This housing holds a servo motor's stator and front bearing and bolts them to the machine. Datum: flange face z = 0, shaft toward +z, y up.

- Machine: 70 mm square face, pilot 60 j6 x 2.5; M5 bolts at 45° on a 75 or 82 mm circle, turned by L-key from behind.
- Shaft shield: 30 mm, z -2.4 to -0.8.
- Bearing: 40 x 12, front at -5.5, sliding; 2 mm wave spring ahead, O-ring 39.5 x 1.5 round it.
- Steel stator: 63 js6, -27 to -90; its winding reaches -20, and its end cap -17, more than 28 mm from the axis. A 2 mm pin from below clocks it at -85.
- Rear housing: joint at -106, spigot 62.84 x 6.5 with a 1.5 mm O-ring that stands out to 63.6 and seals in the stator bore, M3 screws at (±29.7, 17.2) and (±17.2, -29.7), 2.5 mm dowel at (12.4, 31.6).
- M4 earth thread on top, at -6.

Loads: 873 N at the bearing, 7.4 Nm from the stator; -20 to 120 °C. We need 20,000 a year.

Stator torque and heat both leave through this part, so I want one piece from stator seat to flange. At 20,000 a year that is an A380 die casting, with upper and lower die halves parted at mid-height and a slide at each end.

The stator seat is bored to 62.9 JS6 for a shrink fit of 0.081 to 0.119 mm. At 120 °C the aluminium outgrows the steel by about 0.068 mm, so it still grips. Stator and bearing seats are bored in one chucking, and the pilot is turned from them.

Four corner recesses let the L-key in. At R6.5 they leave 2.35 mm of wall over the seat. Toward the flange they flare to R10, because an M5 head on the 75 mm circle would otherwise cut into the wall. The bolt holes are slots that cover both circles.

Ribs tie the bearing hub to the wall under the recesses. The earth thread sits in a raised pad, milled bare. A 2 mm groove in the bearing seat holds the O-ring.

The model, in CadQuery:

```python
"""Front housing."""

import math
import cadquery as cq

FRAME = 70
HALF = FRAME / 2
JOINT_Z = -106                      # front housing to rear housing
SIDE_DRAFT = 0.8                    # from the parting plane, Y = 0
FLAT_HALF = 10.5                    # the sides are crowned beyond this band
SIDE_CROWN = (34, 21.5)
TOP_CROWN = (21.5, 34.6)
CORNER = (31.6, 34.1)
EDGE_R = 0.8
RECESS_AT = 28.5                    # the four recesses give a key its way to the mounting bolts
RECESS_R = 6.5
RECESS_FLARE_R = 10
RECESS_FLARE_Z = -28
RECESS_DRAFT = 5
RECESS_ROOT_R = 1                   # where they meet the flange
STOCK = 0.5                         # machining stock on the castings
LEAD_IN = 0.5
EDGE_BREAK = 0.3                    # on cut edges that a hand meets
FLANGE_T = 9                        # at the parting; 8.1 at the corners
FLANGE_DRAFT = 1.5
FLANGE_R = 4
PILOT_D = 60
PILOT_H = 2.5
MOUNT_D = 5.5
MOUNT_CIRCLES = (75, 82)
FACE_GROOVE_D = (37.6, 53.4)
FACE_GROOVE_Z = -1                  # depth
NOSE_Z = 1.5
SHIELD_D = 30
SHIELD_T = 1.6
SHIELD_Z = -0.8                     # its face: a hub that is seated on the shaft's shoulder runs clear
SHIELD_SEAT_Z = SHIELD_Z - SHIELD_T
NOSE_BORE_D = 28
EARTH_Z = -6
EARTH_THREAD = (4, 8)               # M4 x 8
EARTH_SINK_D = 5
EARTH_PAD = (34, 14, 0.5)           # a raised pad, milled bare for the earth lug
EARTH_PAD_NOSE = 5.5                # from the hole to the round end
EARTH_PAD_R = 1.5
FRONT_BEARING = (17, 40, 12, 24.4)  # 6203, sealed, C3: slides against the wave spring
SEAT_PLAY = 0.01                    # H6
FRONT_SEAT_D = FRONT_BEARING[1] + SEAT_PLAY
FRONT_SEAT_Z = -3.5                 # floor of the bearing seat
SPRING_ROOM = 2
FRONT_BEARING_Z = FRONT_SEAT_Z - SPRING_ROOM   # front face of the bearing
CREEP_GROOVE = (42.5, -9, 2)        # diameter, front flank, width
FRONT_HUB_D = 48
FRONT_HUB_Z = FRONT_BEARING_Z - FRONT_BEARING[2]   # 2.6 from the end turns
FRONT_FLOOR_Z = -5
STACK = 63                          # length of the stator's stack of sheets
STACK_FRONT_Z = -27
STACK_REAR_Z = STACK_FRONT_Z - STACK
STATOR_D = 63
STATOR_SHRINK = 0.1                 # seat JS6, ground rim js6: it grips from -20 to 120 C
STATOR_LEAD_IN = (0.5, 1)           # its mouth is wider than the O-ring on the rear housing's spigot
STATOR_STEP_D = 62
STATOR_RELIEF = (0.3, 1.2, 2.2)     # undercut at the shoulder: depth, length, length with its ramp
KEY_PIN = (2, 4)                    # pressed in from below; it stands in a notch in the stator's rim, and clocks the stator
KEY_PIN_Z = STACK_REAR_Z + 5
CAP_T = 2.5                         # the end turns begin this far beyond the stack
LOBE = (29.7, 17.2)                 # screws lie in the lobes beside the recesses
HOUSING_SCREWS = [(s * x, y) for x, y in (LOBE, (LOBE[1], -LOBE[0])) for s in (-1, 1)]
HOUSING_SCREW = (3, 20)
HOUSING_THREAD = 7.5
DOWEL_AT = (12.4, 31.6)
DOWEL = (2.5, 8)
DOWEL_DEPTH = 5
PITCH = {2.5: 0.45, 3: 0.5, 4: 0.7}


def tan(degrees):
    return math.tan(math.radians(degrees))


def polar(start, radius, degrees):
    """The point at a distance and a direction from start."""
    return start[0] + radius * math.cos(math.radians(degrees)), start[1] + radius * math.sin(math.radians(degrees))


def rounded(section, corners):
    """Fillet a sketch at the given (point, radius) corners."""
    for point, radius in corners:
        section = section.reset().vertices(cq.selectors.NearestToPointSelector((*point, 0))).fillet(radius)
    return section.reset()


def turned(*points, rounds=()):
    """A half section of (radius, z) points, revolved about Z; rounds lists (corner number, radius)."""
    section = rounded(cq.Sketch().polygon([*points, points[0]]), [(points[k], radius) for k, radius in rounds])
    return cq.Workplane("XZ").placeSketch(section).revolve(360, (0, 0, 0), (0, 1, 0))


def drill_depth(d, depth):
    """Depth of a tap drill's full diameter: three pitches past the thread, or 0.9 over a blind wall."""
    return depth + (0.9 if d < 3 else 3 * PITCH[d])


def tapped_hole(d, depth):
    """Room of a blind tapped hole that runs down from z = 0, with a 140 degree drill point."""
    core, full = (d - PITCH[d]) / 2, drill_depth(d, depth)
    return turned((0, 0), (d / 2, 0), (d / 2, -depth), (core, -depth), (core, -full), (0, -full - core * tan(20)))


def dowel_hole(d, depth):
    """Room of a reamed dowel hole, with the drilled point below it."""
    r = d / 2
    return turned((0, 0), (r + 0.3, 0), (r, -0.3), (r, -depth), (r - 0.1, -depth), (r - 0.1, -depth - 0.7), (0, -depth - 0.7 - (r - 0.1) * tan(20)))


def crowned_square():
    """Section of the housings before the corner recesses are taken out."""
    band = HALF - FLAT_HALF * tan(SIDE_DRAFT)
    (sx, sy), (tx, ty), (cx, cy) = SIDE_CROWN, TOP_CROWN, CORNER
    outline = (
        cq.Workplane("XY")
        .moveTo(HALF, 0)
        .lineTo(band, FLAT_HALF)
        .threePointArc((sx, sy), (cx, cy))
        .threePointArc((tx, ty), (FLAT_HALF, HALF))
        .lineTo(-FLAT_HALF, HALF)
        .threePointArc((-tx, ty), (-cx, cy))
        .threePointArc((-sx, sy), (-band, FLAT_HALF))
        .lineTo(-HALF, 0)
        .lineTo(-band, -FLAT_HALF)
        .threePointArc((-sx, -sy), (-cx, -cy))
        .threePointArc((-tx, -ty), (-FLAT_HALF, -HALF))
        .lineTo(FLAT_HALF, -HALF)
        .threePointArc((tx, -ty), (cx, -cy))
        .threePointArc((sx, -sy), (band, -FLAT_HALF))
        .close()
    )
    return rounded(cq.Sketch().face(outline.val()), [((i * cx, j * cy), EDGE_R) for i in (-1, 1) for j in (-1, 1)])


def recess_section(radius, z):
    """A corner recess: a round root between two drafted walls."""
    centre = (RECESS_AT, RECESS_AT)
    upper, lower = polar(centre, radius, 180 + RECESS_DRAFT), polar(centre, radius, 270 - RECESS_DRAFT)
    return (
        cq.Workplane("XY", origin=(0, 0, z))
        .moveTo(*upper)
        .threePointArc(polar(centre, radius, 225), lower)
        .lineTo(*polar(lower, 16, -RECESS_DRAFT))
        .lineTo(RECESS_AT + 16, RECESS_AT + 16)
        .lineTo(*polar(upper, 16, 90 + RECESS_DRAFT))
        .close()
    )


def recess_radius(z):
    """The recesses flare toward the flange."""
    return RECESS_R + (RECESS_FLARE_R - RECESS_R) * (z - RECESS_FLARE_Z) / (-FLANGE_T - RECESS_FLARE_Z)


def beyond_flange_back(depth):
    """A slab on the drafted rear face of the flange's upper half; it lies in front of it, or behind it if depth is negative."""
    plane = cq.Plane(origin=(0, 0, -FLANGE_T), xDir=(1, 0, 0), normal=(0, -tan(FLANGE_DRAFT), 1))
    return cq.Workplane(plane).rect(4 * FRAME, 4 * FRAME).extrude(depth)


def front_recesses():
    """The four recesses of the front housing; they blend into the flange."""
    flare = cq.Solid.makeLoft([recess_section(recess_radius(z), z).val() for z in (0, RECESS_FLARE_Z)], True)
    return (
        cq.Workplane(obj=flare)
        .union(recess_section(RECESS_R, RECESS_FLARE_Z).extrude(JOINT_Z))
        .cut(beyond_flange_back(FRAME))
        .faces(">Z")
        .edges()
        .filter(lambda e: min(e.Center().x, e.Center().y) < RECESS_AT)
        .fillet(RECESS_ROOT_R)
        .mirror("XZ", union=True)
        .mirror("YZ", union=True)
    )


def earth_pad():
    length, width, height = EARTH_PAD
    outline = (
        cq.Sketch()
        .rect(length, width)
        .vertices("<X")
        .fillet(EARTH_PAD_R)
        .reset()
        .vertices(">X")
        .fillet(width / 2 - 0.2)
        .reset()
    )
    plane = cq.Plane(origin=(0, HALF - 0.5, EARTH_Z + EARTH_PAD_NOSE - length / 2), xDir=(0, 0, 1), normal=(0, 1, 0))
    return cq.Workplane(plane).placeSketch(outline).extrude(0.5 + height + STOCK, taper=5)


def front_core():
    """The room for bearing and stator as cast, with four ribs under the recesses and a boss for the earth thread."""
    mouth, hub, seat = STATOR_D / 2 - 0.25, FRONT_HUB_D / 2, FRONT_BEARING[1] / 2 - STOCK
    end, nose = JOINT_Z - STOCK, NOSE_BORE_D / 2 - STOCK
    core = turned((0, end), (mouth, end), (mouth - 0.72, STACK_FRONT_Z), (mouth - 1.4, FRONT_FLOOR_Z), (hub + 0.6, FRONT_FLOOR_Z),
                  (hub, FRONT_HUB_Z), (seat + 0.2, FRONT_HUB_Z), (seat - 0.4, FRONT_SEAT_Z - STOCK), (nose + 0.2, FRONT_SEAT_Z - STOCK),
                  (nose, SHIELD_SEAT_Z), (0, SHIELD_SEAT_Z), rounds=[(3, 1), (4, 1), (5, 2), (7, 0.8)])
    cone = cq.Solid.makeCone(RECESS_R + 2.4, recess_radius(0) + 2.4, -RECESS_FLARE_Z, pnt=cq.Vector(0, 0, RECESS_FLARE_Z))
    cones = cq.Workplane("XY").rarray(2 * RECESS_AT, 2 * RECESS_AT, 2, 2).eachpoint(lambda loc: cone.moved(loc))
    ribs = (
        cq.Workplane("XY", origin=(0, 0, FRONT_FLOOR_Z + 1))
        .polarArray(hub + 3.5, 45, 360, 4)
        .rect(11, 4)
        .extrude(FRONT_HUB_Z - FRONT_FLOOR_Z + 1.5, taper=2.5)
    )
    boss = (
        cq.Workplane("XY", origin=(0, hub + 4, FRONT_FLOOR_Z + 1))
        .rect(9, 10)
        .extrude(EARTH_Z - FRONT_FLOOR_Z - 5.5, taper=4)
    )
    return core.cut(cones).cut(ribs).cut(boss)


def front_flange():
    edge = HALF - HALF * tan(SIDE_DRAFT)
    return (
        cq.Workplane("XY", origin=(0, 0, STOCK))
        .polyline([(HALF, 0), (edge, HALF), (-edge, HALF), (-HALF, 0)])
        .close()
        .extrude(-FLANGE_T - 2 * STOCK)
        .edges("|Z and >Y")
        .fillet(FLANGE_R)
        .cut(beyond_flange_back(-FRAME))
        .faces("<Z")
        .edges()
        .filter(lambda e: e.Center().y > 1)
        .fillet(EDGE_R)
        .mirror("XZ", union=True)
    )


def on_recess_rim(edge):
    """Whether an edge is one that the recesses have left in the sides, other than in the end face."""
    c = edge.Center()
    x, y = abs(c.x), abs(c.y)
    return JOINT_Z < c.z < FRONT_FLOOR_Z - 2.5 and max(x, y) > HALF - 2 and min(x, y) > FLAT_HALF + 1


def front_casting():
    """The front housing as it leaves the die."""
    groove_in, groove_out = (d / 2 for d in FACE_GROOVE_D)
    top, nose = PILOT_H + STOCK, NOSE_BORE_D / 2 - STOCK
    return (
        cq.Workplane("XY", origin=(0, 0, FRONT_FLOOR_Z))
        .placeSketch(crowned_square())
        .extrude(JOINT_Z - STOCK - FRONT_FLOOR_Z)
        .cut(front_recesses())
        .edges()
        .filter(on_recess_rim)
        .fillet(EDGE_R)
        .union(front_flange())
        .union(earth_pad())
        .union(turned((0, 0), (PILOT_D / 2 + STOCK + 0.2, 0), (PILOT_D / 2 + STOCK - 0.1, top), (0, top)))
        .cut(turned((0, top), (groove_out + 0.2, top), (groove_out - 0.5, FACE_GROOVE_Z), (groove_in + 0.4, FACE_GROOVE_Z), (groove_in, NOSE_Z),
                    (nose + 0.9, NOSE_Z), (nose, SHIELD_SEAT_Z), (0, SHIELD_SEAT_Z), rounds=[(2, 1), (3, 1), (4, 0.8)]))
        .cut(front_core())
    )


pilot, shield, nose, seat = PILOT_D / 2, SHIELD_D / 2, NOSE_BORE_D / 2, FRONT_SEAT_D / 2
bore, step = (STATOR_D - STATOR_SHRINK) / 2, STATOR_STEP_D / 2
relief, floor, ramp = STATOR_RELIEF
housing = front_casting()

# flange face and pilot
housing = (
    housing
    .cut(turned((FRAME, 0), (pilot, 0), (pilot, PILOT_H - LEAD_IN), (pilot - LEAD_IN, PILOT_H), (0, PILOT_H), (0, 5), (FRAME, 5)))
    .edges()
    .filter(lambda e: abs(e.Center().z) < 0.01 and math.hypot(e.Center().x, e.Center().y) > pilot)
    .chamfer(EDGE_BREAK)
)

# seat of the shield
housing = housing.cut(
    turned((0, NOSE_Z), (shield + LEAD_IN, NOSE_Z), (shield, NOSE_Z - LEAD_IN), (shield, SHIELD_SEAT_Z), (nose, SHIELD_SEAT_Z),
           (nose, FRONT_SEAT_Z - 1), (0, FRONT_SEAT_Z - 1)))

# joint face, stator seat with its shoulder, and room for the end cap
housing = housing.cut(
    turned((0, JOINT_Z - 1), (FRAME, JOINT_Z - 1), (FRAME, JOINT_Z), (bore + STATOR_LEAD_IN[0], JOINT_Z), (bore, JOINT_Z + STATOR_LEAD_IN[1]),
           (bore, STACK_FRONT_Z - ramp), (bore + relief, STACK_FRONT_Z - floor), (bore + relief, STACK_FRONT_Z), (step, STACK_FRONT_Z),
           (step, STACK_FRONT_Z + CAP_T + 0.6), (step - 1.5, STACK_FRONT_Z + CAP_T + 2.1), (0, STACK_FRONT_Z + CAP_T + 2.1)))

# bearing seat and its O-ring groove
housing = housing.cut(
    turned((0, FRONT_HUB_Z), (seat + LEAD_IN, FRONT_HUB_Z), (seat, FRONT_HUB_Z + LEAD_IN), (seat, FRONT_SEAT_Z), (0, FRONT_SEAT_Z)))
housing = housing.cut(
    cq.Workplane("XY", origin=(0, 0, CREEP_GROOVE[1])).circle(CREEP_GROOVE[0] / 2).extrude(-CREEP_GROOVE[2]))

# mounting slots
housing = housing.cut(
    cq.Workplane("XY")
    .polarArray(sum(MOUNT_CIRCLES) / 4, 45, 360, 4)
    .slot2D((MOUNT_CIRCLES[1] - MOUNT_CIRCLES[0]) / 2 + MOUNT_D, MOUNT_D)
    .extrude(-FLANGE_T)
)

# earth pad and its thread
earth_at = (0, HALF + EARTH_PAD[2], EARTH_Z)
earth_sink = turned((0, 0), (EARTH_SINK_D / 2, 0), (0, -EARTH_SINK_D / 2))
housing = (
    housing
    .cut(cq.Workplane("XY", origin=earth_at).box(FRAME, 1, FRAME, centered=(True, False, True)))
    .cut(tapped_hole(*EARTH_THREAD).rotate((0, 0, 0), (1, 0, 0), -90).translate(earth_at))
    .cut(earth_sink.rotate((0, 0, 0), (1, 0, 0), -90).translate(earth_at))
)

# screws and dowel in the joint face
screw_hole = tapped_hole(HOUSING_SCREW[0], HOUSING_THREAD).rotate((0, 0, 0), (1, 0, 0), 180)
for x, y in HOUSING_SCREWS:
    housing = housing.cut(screw_hole.translate((x, y, JOINT_Z)))
housing = housing.cut(
    dowel_hole(DOWEL[0], DOWEL_DEPTH).rotate((0, 0, 0), (1, 0, 0), 180).translate((*DOWEL_AT, JOINT_Z)))

# key pin
housing = housing.cut(
    dowel_hole(KEY_PIN[0], KEY_PIN[1] + 1).rotate((0, 0, 0), (1, 0, 0), 90).translate((0, -HALF, KEY_PIN_Z)))

result = housing
```
